The base holds a welding robot arm to the floor and lets its cables in; all sizes run from the arm's vertical axis at floor level. The floor plate has M16 anchors on a 300 mm square; a slewing reducer sits 92 mm up on a 146 mm register, held from below by nine M10 in three groups on a 116 mm circle; the turret turns above 130 mm, and its stop buffer hangs down to 105 mm, sweeps out to 140 mm radius and must be halted after 165° each way, by a stop that outlasts the buffer's steel pin, which bends at 46 kN; a 60 mm cable tube fills the centre, and a 170 × 102 mm connector plate closes the rear, 330 mm back. The arm tilts it with up to 1,760 N m and twists it with 1,225 N m, among spatter and dust, and 400 are needed a year.

The base never moves, so weight costs no motor torque, and cast iron is the cheap way to a stiff closed shape. It is sand cast upright, with one core for the cable cellar and rear box.

The tilting moment pulls on two anchors with 1,760 / 0.3 = 5.9 kN together. It passes from the reducer's seat, where the hub is 18 mm thick, into a 10 mm floor. Four ribs under the floor run out at 45°, toward the four feet. Each foot is 20 mm thick at its anchor and has two 9 mm gussets.

Above the floor is a round well of 143 mm radius, which clears the sweeping buffer by about 3 mm. One cast lug in it, about 22 mm wide, stops the buffer from both sides. The pin's 46 kN press on it 14.5 mm above its foot, where it measures about 21 × 28 mm: 46,000 × 14.5 / (28 × 21² / 6) = 324 MPa, with no help counted from the wall behind it. Grey iron EN-GJL-250 breaks in bending at about 340 MPa as a test bar, but a fifth lower, near 270 MPa, in a lug this thick: it could snap before the pin bends. The base must therefore be cast in ductile iron EN-GJS-500-7. That yields at 320 MPa, and the lug gives way only at 320 × (28 × 21² / 4) / 14.5 = 68 kN, after the pin, and bends before it breaks. Walls are 9 to 12 mm with 1.5° of draft, except between the round well and the straight front of the rear box: there the iron is 17 mm thick in the middle and about 35 mm at both ends. These two lumps cool last, and the foundry must set a feeder on top of each. The feet are faced first; the 146 mm register and the hub's top face are then the drawing's datums.

CAD program (build123d, mm):

```python
"""Base."""

import math
from functools import cache
from typing import NamedTuple
from build123d import *

def up(z, x=0, y=0):
    """A face that looks up. Its (u, v) is (x, y)."""
    return Plane((x, y, z), (1, 0, 0), (0, 0, 1))


def down(z, x=0, y=0):
    """A face that looks down. Its (u, v) is (x, -y)."""
    return Plane((x, y, z), (1, 0, 0), (0, 0, -1))


def right(y, x=0, z=0):
    """A face that looks to the robot's right. Its (u, v) is (x, z)."""
    return Plane((x, y, z), (1, 0, 0), (0, -1, 0))


def fore(x, y=0, z=0):
    """A face that looks forward. Its (u, v) is (y, z)."""
    return Plane((x, y, z), (0, 1, 0), (1, 0, 0))


def aft(x, y=0, z=0):
    """A face that looks back. Its (u, v) is (y, -z)."""
    return Plane((x, y, z), (0, 1, 0), (-1, 0, 0))


def on(face, u=0, v=0, w=0, turn=0):
    """The face, shifted in itself, lifted by w and turned about its normal."""
    return Plane(face.location * Pos(u, v, w) * Rot(0, 0, turn))


def behind(face, w=0):
    """The face that lies w behind this one and looks the other way."""
    return Plane(face.location * Pos(0, 0, -w) * Rot(180, 0, 0))


def polar(radius, angle):
    return radius * math.cos(math.radians(angle)), radius * math.sin(math.radians(angle))


def circle_of(count, diameter, first=0):
    return tuple(polar(diameter / 2, first + k * 360 / count) for k in range(count))


def groups_of_three(groups, diameter, apart, first=0):
    return tuple(polar(diameter / 2, first + g * 360 / groups + k * apart) for g in range(groups) for k in (-1, 0, 1))


def corners_of(length, width):
    return tuple((a * length / 2, b * width / 2) for a, b in ((1, 1), (-1, 1), (-1, -1), (1, -1)))


def both_sides(half):
    """A whole outline from its half on one side of u."""
    return [*half, *[(c[0], -c[1], *c[2:]) for c in reversed(half) if c[1]]]


PITCH = {3: 0.5, 4: 0.7, 5: 0.8, 6: 1, 8: 1.25, 10: 1.5, 12: 1.75}  # ISO 261, coarse
CLEARANCE = {3: 3.4, 4: 4.5, 5: 5.5, 6: 6.6, 8: 9, 10: 11}  # ISO 273, medium
COUNTERBORE = {3: 6.5, 4: 8, 5: 9.5, 6: 11, 8: 14, 10: 17}


class Bolts(NamedTuple):
    """A pattern of socket screws. The face is that of the tapped piece, and looks toward the heads."""
    face: Plane
    spots: tuple
    d: int
    length: int
    grip: float

    @property
    def thread(self):
        return math.ceil(self.length - self.grip + 1.5 * PITCH[self.d])

    @property
    def drilled(self):
        return self.thread + 2 * PITCH[self.d]

    def seats(self, link=Location()):
        return [link * self.face.location * Pos(u, v, self.grip) for u, v in self.spots]


J1_RANGE = (-165, 165)
DRAFT, BLEND = 1.5, 3  # of the sand castings; the pattern maker's fillets in their lesser inside corners are not drawn
LEAD_IN = 0.5  # chamfer of seats and turned edges
BUFFER_W = 42
BUFFER_TAPER = 10
J1_STOP_R = 126
OVERRUN = 0.6


def buffer_side(u):
    """Half the buffer's width, so far outward from its pin."""
    return BUFFER_W / 2 + u * math.tan(math.radians(BUFFER_TAPER))


def lug_face(pin_r, angle, side, radii, corner, centre=(0, 0)):
    """The two corners of a lug's face, which the buffer meets when its pin turns on past this angle."""
    ends = [Vector(r, side * buffer_side(r - pin_r)).rotate(Axis.Z, angle + side * OVERRUN) + Vector(centre) for r in radii]
    return [(p.X, p.Y, corner) for p in ends]


BASE_R, BASE_BOTTOM, BASE_TOP = 155, 12, 127
FOOT_PLAN = both_sides([(120, 50), (222, 38, 12), (231, 24, 12)])
FOOT_TOP = 22
GUSSET, GUSSET_Y, GUSSET_T = [(138, 18), (205, 18), (205, 24), (138, 64)], 33, 9
BOX_PLAN, BOX_TOP = both_sides([(-100, 90), (-330, 90, 8)]), 122
BOX_REAR = BOX_PLAN[1][0]
FRONT_RIB, FRONT_RIB_TOP = (146, 183, -12, 12), 125


class Reducer(NamedTuple):
    """A reducer with its own main bearing. The case flange's seat is z = 0, the output looks up."""
    flange: float
    flange_t: float
    pilot: float
    back: float  # the case behind and before the seat
    front: float
    output: float
    reach: float  # the output face from the seat
    hollow: float


J1_REDUCER = Reducer(222, 24, 182, 24, 38, 146, 44, 62)
RING_GROOVE = (1.6, 2.7)
PLUG_D = 10
PLUG_THREAD = 10
ZERO_D = 8
J1_ZERO, J1_ZERO_DEPTH = (166, 194, -ZERO_D / 2, ZERO_D / 2, 3.5), 12
ANCHORS, ANCHOR_D, ANCHOR_SEAT, ANCHOR_SEAT_D = corners_of(300, 300), 18, 20, 31  # for M16
FLOOR_PINS = ((150, 124), (150, -124))  # two dowels set the base back in its place on the floor plate
JACK_BOLTS = Bolts(up(FOOT_TOP), corners_of(260, 300), 10, 30, 0)
WELL_R, WELL_FLOOR, CELLAR_R, CELLAR_TOP, BASE_WALL = 143, 88, 145, 78, 9
J1_SEAT = down(136)
J1_HUB, J1_HUB_TOP, J1_HUB_BOTTOM = 170, 96, 74
J1_OUTPUT = Bolts(on(J1_SEAT, w=J1_REDUCER.reach), groups_of_three(3, 116, 20), 10, 35, 18)
J1_STOP_LUG = [*lug_face(J1_STOP_R, J1_RANGE[1] - 90, 1, (112.5, 149), 3), *lug_face(J1_STOP_R, J1_RANGE[0] - 90, -1, (149, 112.5), 3)]
J1_STOP_TOP, J1_STOP_FOOT, J1_STOP_FOOT_TOP = 126, (-24, 24, 106, 150), 101
J1_SUMP, DRAIN_Z, DRAIN_ANGLE, DRAIN_RIB = (68, 9), 82, 80, 20  # the groove round the tube that gathers J1's old grease, and its way out
J1_DRAIN = Plane(Rot(0, 0, DRAIN_ANGLE) * fore(BASE_R - 2, 0, DRAIN_Z).location)
BASE_RIB, BASE_RIB_Z = (66, 149, -4, 4), 44
TUBE_OD = 60
TUBE_FLANGE_T = 5
DRAIN_L = BASE_R - TUBE_OD / 2
TUBE_BOLTS = Bolts(down(J1_HUB_BOTTOM), circle_of(3, 75, 60), 5, 12, TUBE_FLANGE_T)
BOTTOM_T, BOTTOM_R = 2, 150
BOTTOM_BOLTS = Bolts(down(BASE_BOTTOM), ((140, 0), (0, 140), (0, -140), (-165, 77), (-165, -77), (-290, 77), (-290, -77)), 5, 12, BOTTOM_T)
PLATE_FACE = aft(BOX_REAR, 0, 67)
PLATE_T = 4
PLATE_WINDOW = (140, 74)
GASKET_SET = 1.6
LID_FOAM_SET = 2
PLATE_BOLTS = Bolts(PLATE_FACE, (*corners_of(156, 88), (0, 44), (0, -44)), 5, 12, PLATE_T + GASKET_SET)
PLATE_THREADS = PLATE_BOLTS._replace(length=16)  # tapped deeper, to run out of the wall
LID_FACE = up(BOX_TOP, -276)
LID_T = 2
LID_WINDOW = (70, 110)
LID_BOLTS = Bolts(LID_FACE, corners_of(60, 123), 4, 10, LID_T + LID_FOAM_SET)
EARTH_BOLT = Bolts(down(50), ((-140, 56),), 5, 10, 1.6)
FRAME_EARTH = Bolts(up(ANCHOR_SEAT), ((-150, 124),), 8, 16, 0.8)
FRAME_EARTH_SEAT = 18
TRUNK_D = 30
CLIP_T = 1.5
CLIP_EAR = 10
BASE_CLIP = Bolts(on(down(56, -195, -TRUNK_D / 2 - CLIP_EAR), turn=90), ((0, 0),), 5, 12, 2 * CLIP_T)


def corner_edges(corners, closed=True):
    """Lines through the corners, and a tangent arc at each corner that has a radius."""
    points, ends, edges = [Vector(c[0], c[1]) for c in corners], [], []
    for k, (c, p) in enumerate(zip(corners, points)):
        if len(c) < 3:
            ends.append((p, None, p))
            continue
        a, b = (points[k - 1] - p).normalized(), (points[(k + 1) % len(points)] - p).normalized()
        half = math.radians(a.get_angle(b)) / 2
        ends.append((p + a * (c[2] / math.tan(half)), p + (a + b).normalized() * (c[2] / math.sin(half) - c[2]), p + b * (c[2] / math.tan(half))))
    for k, (first, middle, last) in enumerate(ends):
        if middle is not None:
            edges.append(Edge.make_three_point_arc(first, middle, last))
        if closed or k + 1 < len(ends):
            edges.append(Edge.make_line(last, ends[(k + 1) % len(ends)][0]))
    return edges


def filled(edges):
    face = Face(Wire(edges))
    return face if face.normal_at().Z > 0 else Face(Wire([edge.reversed() for edge in reversed(edges)]))


def outline(corners):
    return filled(corner_edges(corners))


def inset(corners, wall, least=3):
    """The corners of the outline that lies a wall's thickness inside."""
    points = [Vector(c[0], c[1]) for c in corners]
    hand = math.copysign(1, sum(points[k - 1].cross(p).Z for k, p in enumerate(points)))
    out = []
    for k, (c, p) in enumerate(zip(corners, points)):
        a, b = (p - points[k - 1]).normalized(), (points[(k + 1) % len(points)] - p).normalized()
        q = p + Vector(0, 0, hand).cross(a + b) * (wall / (1 + a.dot(b)))
        out.append((q.X, q.Y, *[max(r - wall * math.copysign(1, hand * a.cross(b).Z), least) for r in c[2:]]))
    return out


def disc(d, u=0, v=0):
    return Face(Wire.make_circle(d / 2, up(0, u, v)))


def panel(u0, u1, v0, v1, radius):
    return outline([(u0, v0, radius), (u1, v0, radius), (u1, v1, radius), (u0, v1, radius)])


def drafted(sketch, face, height, edge=0, draft=DRAFT):
    """The sketch, raised from a face with the foundry's draft; edge rounds its far end."""
    with BuildPart(mode=Mode.PRIVATE) as block:
        extrude(sketch, height, dir=(0, 0, 1), taper=draft)
        if edge:
            fillet(block.faces().sort_by(Axis.Z)[-1].edges(), edge)
    return block.part.solid().moved(face.location)


def blend(builder, radius=BLEND):
    """Feature: the foundry's fillet where what was added last meets the body."""
    fillet(builder.edges(Select.NEW), radius)


def prism(sketch, face, height):
    return Solid.extrude(sketch, (0, 0, height)).moved(face.location)


def rod(face, d, w0, w1, u=0, v=0):
    return Solid.make_cylinder(d / 2, w1 - w0, on(face, u, v, w0))


def holes(face, spots, *steps):
    """Feature: holes of one (diameter, height) profile, from the bottom up, in the part that is being built."""
    tool = Solid.revolve(Plane.XZ * outline([(0, steps[0][1]), *[(d / 2, w) for d, w in steps], (0, steps[-1][1])]), 360, Axis.Z)
    add([tool.moved(face.location * Pos(u, v)) for u, v in spots], mode=Mode.SUBTRACT, clean=False)


def tap_drill(d):
    return round(d - PITCH[d], 1)


def bore(face, d, depth, spots=((0, 0),), above=0, lead_in=0):
    """Feature: round holes into a face of the part that is being built."""
    holes(face, spots, (d, -depth), *([(d, -lead_in), (d + 2 * lead_in, 0)] if lead_in else [(d, above)]))


def tap(bolts, through=0, face=None):
    """Feature: the tapped holes of a screw pattern, blind or through a wall."""
    under = [] if through else [(tap_drill(bolts.d), -bolts.drilled), (tap_drill(bolts.d), -bolts.thread)]
    holes(face or bolts.face, bolts.spots, *under, (bolts.d, -(through or bolts.thread)), (bolts.d, 0))


def clear(bolts, sunk=0, face=None):
    """Feature: the clearance holes of a screw pattern, with counterbores or spot faces that are sunk deep."""
    head = [(COUNTERBORE[bolts.d], bolts.grip + w) for w in (0, sunk) if sunk]
    holes(face or bolts.face, bolts.spots, (CLEARANCE[bolts.d], 0), (CLEARANCE[bolts.d], bolts.grip), *head)


@cache
def base_body():
    with BuildPart() as body:
        add(drafted(disc(2 * BASE_R), up(BASE_BOTTOM), BASE_TOP - BASE_BOTTOM, 2))
        add(drafted(outline(inset(BOX_PLAN, -1.5)), up(BASE_BOTTOM, -4), BOX_TOP - BASE_BOTTOM, 5))
        blend(body)
        foot = [drafted(outline(FOOT_PLAN), up(BASE_BOTTOM), FOOT_TOP - BASE_BOTTOM, 3), drafted(outline(FOOT_PLAN), down(BASE_BOTTOM), BASE_BOTTOM)]
        for y in (-GUSSET_Y, GUSSET_Y):
            rib = drafted(panel(GUSSET[0][0], GUSSET[1][0] - 1, y - GUSSET_T / 2, y + GUSSET_T / 2, 3), up(GUSSET[0][1]), 50)
            foot.append(rib & prism(outline(GUSSET), right(BASE_R), 2 * BASE_R))
        with PolarLocations(0, 4, 45):
            add(foot)
        add(drafted(panel(*FRONT_RIB, 8), up(BASE_BOTTOM), FRONT_RIB_TOP - BASE_BOTTOM, 2))
    return body.part


def box_of(size, radius):
    return panel(-size[0] / 2, size[0] / 2, -size[1] / 2, size[1] / 2, radius)


def drain_rib():
    return panel(J1_REDUCER.output / 2 - 4, WELL_R + 6, -DRAIN_RIB / 2, DRAIN_RIB / 2, 3).rotate(Axis.Z, DRAIN_ANGLE)


@cache
def base_outside():
    with BuildPart() as well:
        add(drafted(disc(2 * WELL_R), down(BASE_TOP + 1), BASE_TOP + 1 - WELL_FLOOR, 5))
        add(drafted(disc(J1_HUB), up(WELL_FLOOR - 1), J1_HUB_TOP - WELL_FLOOR + 1), mode=Mode.SUBTRACT)
        for plan, top in ((outline(J1_STOP_LUG), J1_STOP_TOP), (panel(*J1_STOP_FOOT, 6), J1_STOP_FOOT_TOP), (drain_rib(), DRAIN_Z + DRAIN_RIB / 2)):
            add(drafted(plan, up(WELL_FLOOR - 1), top - WELL_FLOOR + 1), mode=Mode.SUBTRACT)
    with BuildPart() as outside:
        add(base_body())
        add(well.part, mode=Mode.SUBTRACT)
        for seat in (disc(2 * BOTTOM_R + 3), box_of((2 * BASE_R, 2 * BOX_PLAN[0][1]), 1).moved(Pos(-BASE_R, 0))):
            add(drafted(seat, up(0), BASE_BOTTOM), mode=Mode.SUBTRACT)
    return outside.part


@cache
def base_room():
    """The cellar under the J1 hub and the connector box, with their ribs and bosses."""
    cellar = up(BASE_BOTTOM)
    half = BOX_PLAN[0][1] - BASE_WALL
    with BuildPart() as room:
        add(drafted(disc(2 * CELLAR_R), cellar, CELLAR_TOP - BASE_BOTTOM, 6))
        add(drafted(panel(-200, -100, 1 - half, half - 1, 12), cellar, CELLAR_TOP - BASE_BOTTOM - 1, 6))
        add(drafted(panel(BOX_REAR + BASE_WALL, -BASE_R - 2, -half, half, 14), cellar, BOX_TOP - BASE_WALL - BASE_BOTTOM, 6))
        add(drafted(disc(J1_REDUCER.output), down(CELLAR_TOP + 1), CELLAR_TOP + 1 - J1_HUB_BOTTOM), mode=Mode.SUBTRACT)
        add([drafted(panel(*BASE_RIB, 3), on(down(CELLAR_TOP + 1), turn=45 + 90 * k), CELLAR_TOP - BASE_RIB_Z) - rod(cellar, J1_REDUCER.output + 8, 0, BASE_TOP)
            for k in range(4)], mode=Mode.SUBTRACT)
        add([drafted(disc(24, u, v), down(BOX_TOP), BOX_TOP - BASE_BOTTOM + 1) for u, v in BOTTOM_BOLTS.spots], mode=Mode.SUBTRACT)
        add(drafted(drain_rib(), on(down(CELLAR_TOP + 1), turn=-2 * DRAIN_ANGLE), CELLAR_TOP + 1 - J1_HUB_BOTTOM), mode=Mode.SUBTRACT)
        for bolt, ceiling in ((BASE_CLIP, BOX_TOP - BASE_WALL), (EARTH_BOLT, CELLAR_TOP)):
            drop = ceiling + 1 - bolt.face.origin.Z
            add(drafted(disc(18, *bolt.spots[0]), on(bolt.face, w=-drop), drop), mode=Mode.SUBTRACT)
        add(drafted(box_of(LID_WINDOW, 8), on(LID_FACE, w=-BASE_WALL - 1), 3 * BASE_WALL))
    return room.part


outside, room = base_outside(), base_room()
with BuildPart() as base:
    add(outside)
    add(room, mode=Mode.SUBTRACT)
    split(bisect_by=PLATE_FACE, keep=Keep.BOTTOM)
    extrude(PLATE_FACE * box_of(PLATE_WINDOW, 6), -2 * BASE_WALL, mode=Mode.SUBTRACT)
    bore(up(J1_HUB_TOP), J1_REDUCER.output, J1_HUB_TOP - J1_OUTPUT.face.origin.Z, lead_in=LEAD_IN)
    bore(up(J1_HUB_TOP), TUBE_OD, J1_HUB_TOP - J1_HUB_BOTTOM)
    bore(TUBE_BOLTS.face, TUBE_OD + 2 * RING_GROOVE[1], RING_GROOVE[0])
    bore(behind(J1_OUTPUT.face), *J1_SUMP)
    bore(J1_DRAIN, PLUG_D, PLUG_THREAD, above=3)
    bore(J1_DRAIN, PLUG_D - 1, DRAIN_L)
    extrude(up(FRONT_RIB_TOP) * panel(*J1_ZERO), -J1_ZERO_DEPTH, mode=Mode.SUBTRACT)
    bore(up(FOOT_TOP), ZERO_D, FOOT_TOP, FLOOR_PINS)
    bore(FRAME_EARTH.face, FRAME_EARTH_SEAT, 0, FRAME_EARTH.spots, FOOT_TOP)
    tap(FRAME_EARTH, ANCHOR_SEAT)
    bore(up(ANCHOR_SEAT), ANCHOR_D, ANCHOR_SEAT, ANCHORS)
    bore(up(ANCHOR_SEAT), ANCHOR_SEAT_D, 0, ANCHORS, above=FOOT_TOP)
    clear(J1_OUTPUT)
    tap(JACK_BOLTS, FOOT_TOP)
    tap(LID_BOLTS, BASE_WALL)
    for bolts in (TUBE_BOLTS, BOTTOM_BOLTS, PLATE_THREADS, BASE_CLIP, EARTH_BOLT):
        tap(bolts)

result = base.part
```
